Over a servo's motor pinion stands a fixed cowl, and this compound gear has to turn round it. 100,000 a year, greased, about 0.1 N m at stall. Heights are from the gear deck.

**On its own axis:** the cowl is 6.1 across up to 3.0. Above it a post, 3.1 across, ends at 5.5, and the gear rests there. A fixed 1.5 mm pin runs on up into a roof socket that starts at 12.6.

**Driven by** an acetal pinion 9 mm away: 8 teeth, module 0.4, 20 degrees, shifted +0.6, thickened by 0.1 module, tip 4.38, height 1.2 to 3.6, ratio 4.625 : 1. A wheel fills the space below 1.2.

**Drives** a steel wheel on that same neighbouring axis: 32 teeth, module 0.45, 20 degrees, shifted -0.65, thinned by 0.17 module, tip 14.72, height 9.25 to 12.45, ratio 4 : 1. Below that wheel, from 3.6 up, is a steel pinion of tip radius 4.14.

Backlash is 0.045 in both meshes.

A solid hub can't pass the cowl, so the gear becomes a bell. Its hollow is 6.8 mm wide at the mouth and clears the cowl by about 0.3 mm all round. Its ceiling rests on the post. The outside is 8.8 mm, which leaves a 1 mm wall and still passes the steel pinion next door by 0.46 mm.

The 37-tooth wheel at the mouth is 1.9 mm wide and fits between the wheel below it and the steel pinion above. At the top, the 8-tooth pinion is 3.45 mm tall and covers the steel wheel's face. Because it runs on thinned steel teeth, its own can be thick: 0.97 mm at the pitch circle. I estimate 85 MPa at its roots at stall, notch included, so I chose PBT-GF30, injection moulded.

The bore is 1.56 mm, a running fit on the pin, and 6.95 mm long, which keeps the tall gear upright. A neck 5.3 mm across and rounded corners join pinion and bell.

The model, in CadQuery:

```python
"""Second gear. z = 0 is its underside, 1.45 above the gear deck; the constants in _Z and _TOP count from the base of the servo's case."""

import math
import cadquery as cq


class Stage:
    def __init__(self, module, pinion, wheel, angle, shift, bias, backlash, tip_d, form_d):
        self.module, self.pinion, self.wheel, self.angle = module, pinion, wheel, angle
        self.shift, self.bias, self.backlash = shift, bias, backlash
        self.tip_d, self.form_d = tip_d, form_d


DRAFT = 0.5
LEAD_IN = 0.3
ROOT_R = 0.3
STAGE_2 = Stage(0.4, 8, 37, 20, 0.6, 0.1, 0.045, (4.38, 15.12), (3.01, 13.97))
STAGE_3 = Stage(0.45, 8, 32, 20, 0.65, 0.17, 0.045, (5, 14.72), (3.4, 13.52))
DECK_Z = 21  # the gear deck's upper face
THRUST_PAD_H = 0.2
SOCKET_TOP = 26.5
GEAR_BORE = 1.56
FIRST_FACE, SECOND_FACE, THIRD_FACE, OUTPUT_FACE = 1, 1.9, 3.2, 5.4
GEAR_GAP = 0.25
FIRST_Z = DECK_Z + THRUST_PAD_H
SECOND_Z = FIRST_Z + FIRST_FACE + GEAR_GAP
THIRD_Z = SECOND_Z + SECOND_FACE + GEAR_GAP
THIRD_PINION_FACE = OUTPUT_FACE + GEAR_GAP
TRAIN_TOP = THIRD_Z + THIRD_PINION_FACE + THIRD_FACE
SECOND_PINION_FACE = THIRD_FACE + GEAR_GAP
BELL_D, BELL_BORE, BELL_H, BELL_R, NECK_D = 8.8, 6.8, 5.5, 0.8, 5.3


def tan(degrees):
    return math.tan(math.radians(degrees))


def polar(r, degrees):
    return r * math.cos(math.radians(degrees)), r * math.sin(math.radians(degrees))


def level(z):
    return cq.Workplane("XY", origin=(0, 0, z))


def circles_at(part, z):
    """The part's whole circular edges at that height."""
    return part.edges("%CIRCLE").filter(lambda e: e.IsClosed() and abs(e.Center().z - z) < 0.001)


def gear_outline(stage, teeth, sense, tip_d, form_d, first_tooth, z):
    """Involute teeth with one round, tangent to both flanks, in each root; sense is 1 for the pinion and -1 for the wheel.
    One tooth points along the angle first_tooth."""
    pitch_r, tip_r, form_r, step = stage.module * teeth / 2, tip_d / 2, form_d / 2, 360 / teeth
    base_r = pitch_r * math.cos(math.radians(stage.angle))
    thickness = stage.module * (math.pi / 2 + sense * (2 * stage.shift * tan(stage.angle) + stage.bias)) - stage.backlash / 2

    def pressure(r):
        return math.acos(min(base_r / r, 1))

    def involute(r):
        return math.tan(pressure(r)) - pressure(r)

    def half_angle(r):
        return math.degrees(thickness / (2 * pitch_r) + involute(pitch_r) - involute(r))

    half_gap = math.radians(step / 2 - half_angle(form_r))
    root_r = form_r * (math.cos(pressure(form_r)) - math.sin(half_gap)) / math.cos(pressure(form_r) + half_gap)
    flank = [form_r + (tip_r - form_r) * (k / 5) ** 1.5 for k in range(6)]
    outline = level(z).moveTo(*polar(form_r, first_tooth - half_angle(form_r)))
    for k in range(teeth):
        middle = first_tooth + k * step
        outline = (
            outline.spline([polar(r, middle - half_angle(r)) for r in flank[1:]], includeCurrent=True)
            .threePointArc(polar(tip_r, middle), polar(tip_r, middle + half_angle(tip_r)))
            .spline([polar(r, middle + half_angle(r)) for r in reversed(flank[:-1])], includeCurrent=True)
            .threePointArc(polar(root_r, middle + step / 2), polar(form_r, middle + step - half_angle(form_r)))
        )
    return outline.close()


def pinion_outline(stage, toward, z):
    """A stage's pinion, with a tooth toward its wheel."""
    return gear_outline(stage, stage.pinion, 1, stage.tip_d[0], stage.form_d[0], toward, z)


def wheel_outline(stage, toward, z):
    """A stage's wheel, with a gap toward its pinion."""
    return gear_outline(stage, stage.wheel, -1, stage.tip_d[1], stage.form_d[1], toward + 180 / stage.wheel, z)


neck_top = TRAIN_TOP - SECOND_Z - SECOND_PINION_FACE
socket_h = SOCKET_TOP - SECOND_Z

wheel = wheel_outline(STAGE_2, 0, 0).extrude(SECOND_FACE)
bell = (
    level(SECOND_FACE)
    .circle(BELL_D / 2)
    .extrude(BELL_H - SECOND_FACE, taper=2 * DRAFT)
    .faces(">Z")
    .edges()
    .fillet(BELL_R)
)
neck = level(BELL_H).circle(NECK_D / 2).extrude(neck_top - BELL_H)
pinion = pinion_outline(STAGE_3, 0, neck_top).extrude(SECOND_PINION_FACE)
socket = level(0).circle(BELL_BORE / 2).extrude(socket_h, taper=2 * DRAFT)
gear = wheel.union(bell).union(neck).union(pinion).cut(socket)

corners = (
    circles_at(gear, socket_h).vals()
    + circles_at(gear, SECOND_FACE).vals()
    + sorted(circles_at(gear, BELL_H).vals(), key=lambda e: e.radius())[:1]
)
gear = gear.newObject(corners).fillet(ROOT_R)

# the bore, from the socket's top upward
gear = gear.copyWorkplane(cq.Workplane("YX", origin=(0, 0, socket_h))).cskHole(
    GEAR_BORE, GEAR_BORE + LEAD_IN, 90, depth=TRAIN_TOP - SOCKET_TOP
)

result = gear
```
